Forty times a year we need the rotating carrier that takes springs between two horizontal grinding wheels. It holds 28 upright sleeves, each with a 60 mm press seat, evenly spaced on a 624 mm circle. It sits on a hub with an 80 mm spigot and a 140 mm flange, whose face lies 18 mm above the guide that the springs slide on; six M10 screws on a 110 mm circle hold it from above. The wheels' faces are 80 mm apart. The drive turns it at up to 40 rpm with 330 N m, in dry abrasive dust, and a round space of 710 mm diameter is free for it.

All 28 sleeves must stand square and pass the wheels on one circle, so position counts for more than strength. I cut a disc from 20 mm C45 by laser, then bore the hub seat and all sleeve seats in one set-up on the portal mill. The 20 mm of depth gives each pressed sleeve a long seat.

At 28 places the holes are 69.9 mm apart, which leaves 9.9 mm of steel between them. An outside diameter of 704 mm leaves 10 mm beyond them and keeps 3 mm clear of the space's edge.

Six 110 mm holes on a 360 mm circle take out 9 kg, and the disc ends at about 39 kg. The screw heads are sunk 11 mm, so they cannot catch a spring. At 330 N m each of the six screws has to hold 330 / 0.055 / 6 = 1000 N, which M10 does easily.

The model, in CadQuery:

```python
"""Loading plate, drawn about its own axis. z = 0 is the floor: the guide lies at 990, and the hub's face at 1008."""

import cadquery as cq

PLATE_D = 704
PLATE_Z = (1008, 1028)
TRACK_D = 624
TUBES = 28
TUBE_D = 60
CLEAR = 11
CAP = (16, 8)

result = (
    cq.Workplane("XY", origin=(0, 0, PLATE_Z[0]))
    .circle(PLATE_D / 2)
    .extrude(PLATE_Z[1] - PLATE_Z[0])
    .faces(">Z")
    .workplane(origin=(0, 0, PLATE_Z[1]))
    .hole(80)
    .polarArray(TRACK_D / 2, 0, 360, TUBES)
    .hole(TUBE_D)
    .polarArray(360 / 2, 0, 360, 6)
    .hole(110)
    .polarArray(110 / 2, 30, 360, 6)
    .cboreHole(CLEAR, CAP[0] + 2, 11)
)
```
